- Front half of a small tail-sitter drone's body skin. It also passes wing load into the frame.
- Datum: body axis and ground; x span, y to the rear, z up.
- Outside: 148 x 92 at z 323, 158 at the widest, closed at z 703.
- Inside: two keel plates, inner faces x ±24, front edges up to z 664, cut back from z 623 to 655 for the wing's encoder board; bulkheads at z 323 and 598.
- Rear cover: seam y 14; screws x ±68.5 at z 340, ±72.5 at z 500 and 652. Canard shafts pass at y 14, z 616.
- Wing carrier: four M3 screws, x ±16.6 at y -47, z 617 and 659, leaning 5 degrees; up to 180 N pull each.
- Spine screws on x 0: z 330.5, 452, 556, 590, 666.5.
- Nose window 20 across at y -3; pitot tube 2 across at x -34, y -12; compass inside the nose.
- Receiver windows 25 x 32 at x ±57.3, y -42, z 560, turned 18 degrees.
- Also through the front: the wing's encoder board, 17 x 28 at x 28, z 639; cables at x 0, z 385 and 466; static ports at x ±60, z 412; the tip of a wing carrier screw at x 0, z 616.
- Through both flanks: a driver for the equipment tray's screws, at y -2, z 349, 391, 470 and 575.
- 60 a year, outdoors.

A light skin cannot take 180 N at a screw, so the wing load has to reach the keel plates. I print the shell in PA12, nose up, and paint it. Lips, pads and beams then grow with the 0.8 wall, and 60 a year need no mould.

Two beams, 5 wide and 6.4 deep, run behind the wing screws from one keel plate to the other. Their ends turn into cleats 14 deep, bonded flat to the plates' faces. Smaller ribs and pads lead the four lower spine screws to the same plates. The top screw's rib passes above the plates' front edges, which end at z 664, so its load goes through the wall to the beam at z 659.

Along the rear seam a lip 0.8 thick reaches 3 past the joint and locates the cover. It is notched at the screws and the canard shafts.

The spine's cover is another long print and may shrink differently. Its top screw therefore has a round hole, and the two lower ones pass slots of 3.4 x 4.8.

CAD program (CadQuery, mm):

```python
"""Front shell."""

import math
import cadquery as cq

JOINT_Z, NOSE_Z = 323, 703
DEPTH = 46  # half depth
SKIN = 0.8
SEAM = 0.15  # half the gap between two shells
FLAT, FULL_X, FULL_Y = 0.5, 0.8, 0.74  # share of the width that is flat, and how full the corners are
FOREBODY = [[(JOINT_Z, 74, DEPTH), (407, 77.5, DEPTH), (491, 79, DEPTH), (575, 79, DEPTH), (659, 79, DEPTH)],
            [(659, 79, DEPTH), (669, 78.2, DEPTH), (678, 75, 45.5), (686, 69.5, 44.3), (692.5, 63.5, 42), (698, 56, 38)],
            [(698, 56, 38), (701.3, 37, 27), (NOSE_Z, 18, 16)]]
SPLIT_Y, LIP = 14, 3  # the back cover's seam and its overlap
BACK_FIXED_Z = 500
SHELL_FLOAT = 1.4  # the far screws of the long covers stand in slots, this much longer than wide, which take the prints' shrinkage
WINDOW_X, WINDOW_Y, WINDOW_Z, WINDOW_LEAN = 57.3, -42, 560, 18
WINDOW_W = 25
WINDOW_H = 32
BEZEL = 2
LENS_Y = -3
LENS_D = 20
COMPASS_X, COMPASS_Y, COMPASS_Z = -55, -28, 682  # on a shelf in the nose, far from motors, magnet and power leads
PITOT_X = -34
PITOT_Y = -12
DRIVER_D = 5  # holes in the flanks for the driver of the tray's screws
PORT_X, PORT_Z, PORT = 60, 412, (5, 1.5)  # static ports
BOARD_T = 1.5
KEEL_X = 24
BATTERY_Z = 447.5
ESC_Z, ESC_Y, ESC_HOLES = 370, -2, 42
WING_Y, DIHEDRAL, KINK = -53.2, 5, 6
SLOT_N = 4.05
AERIAL_Z, SPINE_PORT_Z = 385, 466  # cable ways
PIVOT_U = 27
PIVOT_Z = 639
BOND = 0.1
PLATE_T = 2
INNER_T = 3
PLATE_N, BED_N = SLOT_N + PLATE_T, SLOT_N + INNER_T
POST_Z0 = 616
POST_Z1 = 666.5
MOUNT_U, MOUNT_Z, MOUNT_GRIP, MOUNT_PAD = 16, (617, 659), 9, 9
BEAM_W, BEAM_H, CLEAT = 5, 6.4, (1.6, 14, 9)
SHEET_T = 2.5  # the sheet in the spine that takes the screws at z 556 and 590
CAGE_Y = -55.8
CAGE_HOLES = (556, 590)
ENCODER = (17, 28, 1)
ENCODER_GAP = 4
CANARD_Z = 616
X, Y, Z = cq.Vector(1, 0, 0), cq.Vector(0, 1, 0), cq.Vector(0, 0, 1)
SIDES = (1, -1)


def sin(angle):
    return math.sin(math.radians(angle))


def cos(angle):
    return math.cos(math.radians(angle))


def seat(point, up, along=None):
    """The place of a screw or pin whose head points up."""
    return cq.Location(cq.Plane(point, along, up))


def position(place):
    return cq.Vector(*place.toTuple()[0])


def spot(side, u, z, n):
    """A place on the wing plane of that side: z is its normal, x points outward."""
    out = cq.Vector(side * cos(DIHEDRAL), -sin(DIHEDRAL), 0)
    normal = cq.Vector(-side * sin(DIHEDRAL), -cos(DIHEDRAL), 0)
    origin = cq.Vector(side * KINK, WING_Y, z) + out * (u - KINK) + normal * n
    return seat(origin, normal, out)


def sunk(places, depth):
    return [place * cq.Location((0, 0, -depth)) for place in places]


INNER = SKIN - DEPTH
BACK_SCREWS = [seat((s * x, SPLIT_Y + 1.5, z), Y) for s in SIDES for x, z in ((68.5, 340), (72.5, BACK_FIXED_Z), (72.5, 652))]
MOUNT_SCREWS = [spot(s, MOUNT_U, z, -BED_N - MOUNT_GRIP) * cq.Location((0, 0, 0), (1, 0, 0), 180) for s in SIDES for z in MOUNT_Z]
CAGE_SCREWS = [seat((0, CAGE_Y - SHEET_T + 16, z), Y) for z in CAGE_HOLES]
POST_Y, COVER_GRIP = WING_Y - PLATE_N, 16
PLATE_SCREW = seat((0, POST_Y, POST_Z0), -Y)
COVER_SCREWS = [seat((0, POST_Y + COVER_GRIP, z), Y) for z in (POST_Z1, BATTERY_Z + 4.5, 330.5)]  # driven from the rear
ENCODER_AT = spot(1, PIVOT_U, PIVOT_Z, -BED_N - ENCODER_GAP - ENCODER[2])
WINDOWS = [seat((s * WINDOW_X, WINDOW_Y, WINDOW_Z), (s * sin(WINDOW_LEAN), -cos(WINDOW_LEAN), 0), (cos(WINDOW_LEAN), s * sin(WINDOW_LEAN), 0)) for s in SIDES]
CANARDS = [seat((s * 90, SPLIT_Y, CANARD_Z), X * s) for s in SIDES]
ESCS = [seat((s * (KEEL_X + BOARD_T), ESC_Y, ESC_Z), X * s, Z) for s in SIDES]
TRAY_SCREWS = [*(esc * cq.Location((s * ESC_HOLES / 2, 0, 1)) for esc in ESCS for s in SIDES),
               *(seat((s * (KEEL_X + BOARD_T), ESC_Y, z), X * s) for s in SIDES for z in (470, 575))]
COMPASS = seat((COMPASS_X, COMPASS_Y, COMPASS_Z), -Z, X)


def pegs(places, d, depth):
    """A cylinder under each place, to be added or cut together with others; a negative depth stands on it."""
    return [cq.Solid.makeCylinder(d / 2, abs(depth), cq.Vector(0, 0, -max(depth, 0))).moved(place) for place in places]


def long_pegs(places, d, depth, fixed_z):
    """Pegs for a cover's screws: round at the height that locates the cover, and drawn out along the body elsewhere."""
    points = [position(place) for place in places]
    fixed = [(p.x, p.z) for p in points if math.isclose(p.z, fixed_z)]
    floating = [(p.x, p.z) for p in points if not math.isclose(p.z, fixed_z)]
    return (
        cq.Workplane("XZ", origin=(0, points[0].y, 0))
        .pushPoints(fixed).circle(d / 2)
        .pushPoints(floating).slot2D(SHELL_FLOAT + d, d, 90)
        .extrude(depth)
        .solids().vals()
    )


def bricks(xs, ys, zs, at=(cq.Location(),)):
    """A box between two x, two y and two z at each place, to be added or cut together with others."""
    corner = cq.Vector(min(xs), min(ys), min(zs))
    return [cq.Solid.makeBox(*(abs(b - a) for a, b in (xs, ys, zs)), corner).moved(place) for place in at]


def group(solids):
    return cq.Workplane().newObject(solids)


def body_section(z, a, b):
    """Flat at front and back, with full round flanks."""
    flat = FLAT * a
    full_x, full_y = flat + FULL_X * (a - flat), FULL_Y * b
    return (
        cq.Workplane(origin=(0, 0, z))
        .moveTo(flat, -b)
        .bezier([(full_x, -b), (a, -full_y), (a, 0)], includeCurrent=True)
        .bezier([(a, full_y), (full_x, b), (flat, b)], includeCurrent=True)
        .lineTo(-flat, b)
        .bezier([(-full_x, b), (-a, full_y), (-a, 0)], includeCurrent=True)
        .bezier([(-a, -full_y), (-full_x, -b), (-flat, -b)], includeCurrent=True)
        .close()
        .val()
    )


def inset_rows(rows, wall):
    """The rows moved inward, square to the skin."""
    moved = []
    for k, (z, a, b) in enumerate(rows):
        before, after = rows[max(k - 1, 0)], rows[min(k + 1, len(rows) - 1)]
        slope = math.degrees(math.atan2(before[1] - after[1], after[0] - before[0]))
        if z == JOINT_Z:
            moved.append((z, a - wall / cos(slope), b - wall))
        elif z == NOSE_Z:
            moved.append((z - wall, a - wall / 2, b - wall / 2))
        else:
            moved.append((z - wall * sin(slope), a - wall * cos(slope), b - wall * (1 if b > DEPTH - 3 else max(cos(slope), 0.7))))
    return moved


def skin(wall=0.0):
    """The solid forebody, less a wall."""
    rows = sorted({row for stretch in FOREBODY for row in stretch})
    moved = dict(zip(rows, inset_rows(rows, wall)))
    return group([cq.Solid.makeLoft([body_section(*moved[row]) for row in stretch]) for stretch in FOREBODY]).combine()


def encoder_window(depth):
    return bricks((-ENCODER[0] / 2 - 1, ENCODER[0] / 2 + 1), (-ENCODER[1] / 2 - 1, ENCODER[1] / 2 + 1), (-2, depth), [ENCODER_AT])


def window_boxes(margin, zs):
    return bricks((-WINDOW_W / 2 - margin, WINDOW_W / 2 + margin), (-WINDOW_H / 2 - margin, WINDOW_H / 2 + margin), zs, WINDOWS)


wide, edge, spine_screws, span = (-90, 90), SPLIT_Y - 2 * SEAM, (*CAGE_SCREWS, *COVER_SCREWS), KEEL_X - BOND
rows = [cq.Location((0, INNER, z)) for z in MOUNT_Z]
spine_points = [position(p) for p in spine_screws]
back_points = [position(p) for p in BACK_SCREWS]
lens, pitot = cq.Location((0, LENS_Y, NOSE_Z)), cq.Location((PITOT_X, PITOT_Y, NOSE_Z))

# it locates the back cover
lip = skin(SKIN + 0.2).intersect(group(bricks(wide, (SPLIT_Y - 1, SPLIT_Y + LIP), (JOINT_Z + 5, 690))))
for z, more in (*zip((p.z for p in back_points[:3]), (SHELL_FLOAT, 0, SHELL_FLOAT)), (CANARD_Z, 0)):
    lip = lip.cut(group(bricks(wide, (0, 30), (z - 4.2 - more, z + 4.2 + more))))

fittings = (
    group(bricks(wide, (SPLIT_Y - LIP, edge), (JOINT_Z + 4, 691)))
    .union(lip)
    .cut(skin(SKIN + 1))
    .union(group([
        *(lug for p in back_points for lug in bricks((p.x - math.copysign(3.4, p.x), 1.3 * p.x), (SPLIT_Y - 7, edge), (p.z - 3.4, p.z + 3.4))),
        *window_boxes(1, (-1.5, 3)),
        *pegs([lens], LENS_D + 3, 2.2),
        *pegs([pitot], 4, 10),
        *bricks((-25, 6), (-8, 20), (-1, 0), [COMPASS]),
    ]))
    .intersect(skin(SKIN / 2))
)

ports = (
    cq.Workplane("XZ").workplane(offset=DEPTH - 10)
    .pushPoints([(s * PORT_X, PORT_Z) for s in SIDES])
    .slot2D(*PORT, 90)
    .extrude(10)
)

shell = (
    skin()
    .cut(skin(SKIN))
    .intersect(group(bricks(wide, (-60, SPLIT_Y - SEAM), (JOINT_Z - 1, NOSE_Z + 1))))
    # pads and ribs lead the spine's screws to the keel plates; only the top rib passes above them
    .union(group([
        *fittings.solids().vals(),
        *pegs(sunk(BACK_SCREWS, 1.5), 5.6, 1),
        *(pad for place, p in zip(spine_screws, spine_points) for pad in pegs([place], 8, p.y - INNER + 0.5)),
        *(rib for p in spine_points for rib in bricks((-span, span), (INNER - 0.5, INNER + 1.6), (p.z - 1, p.z + 1))),
    ]))
    # the wings are bolted to two beams, whose cleats are bonded to the keel plates' faces
    .union(group([
        *pegs(MOUNT_SCREWS, MOUNT_PAD, MOUNT_GRIP),
        *pegs([seat((0, WING_Y + BED_N, POST_Z1), -Y)], 7, 0.6),
        *bricks((-span, span), (-0.5, BEAM_H), (-BEAM_W / 2, BEAM_W / 2), rows),
        *bricks((-span, span), (INNER - 0.5, INNER + 0.5), MOUNT_Z),  # a doubler between them
        *(cleat for s in SIDES for cleat in bricks((s * span, s * (span - CLEAT[0])), (-0.5, CLEAT[1]), (-CLEAT[2] / 2 - 0.2, CLEAT[2] / 2 + 0.2), rows)),
    ]))
    .cut(group([
        *pegs(sunk(MOUNT_SCREWS, -1), 3.4, 11),
        *long_pegs(sunk(COVER_SCREWS, -1), 3.4, 11, POST_Z1),
        *pegs(sunk(CAGE_SCREWS, -1), 2.9, 8),
        *pegs([PLATE_SCREW], 4, 14.7),
        *pegs(sunk(BACK_SCREWS, 1.5), 3.5, 5.5),
        *window_boxes(BOND, (0, 5)),
        *window_boxes(-BEZEL, (-5, 1)),
        *encoder_window(6),
        *pegs([seat((0, INNER + 1, z), Y) for z in (SPINE_PORT_Z, AERIAL_Z)], 7, 3),
        *pegs(sunk([lens], -1), LENS_D + 2 * BOND, 2),
        *pegs([lens], LENS_D - 3, 4),
        *pegs([pitot], 2 + BOND, 12),
        *pegs(CANARDS, 6, 20),
        *pegs(sunk(TRAY_SCREWS, -30), DRIVER_D, -30),
        *ports.solids().vals(),
    ]))
)

result = shell
```
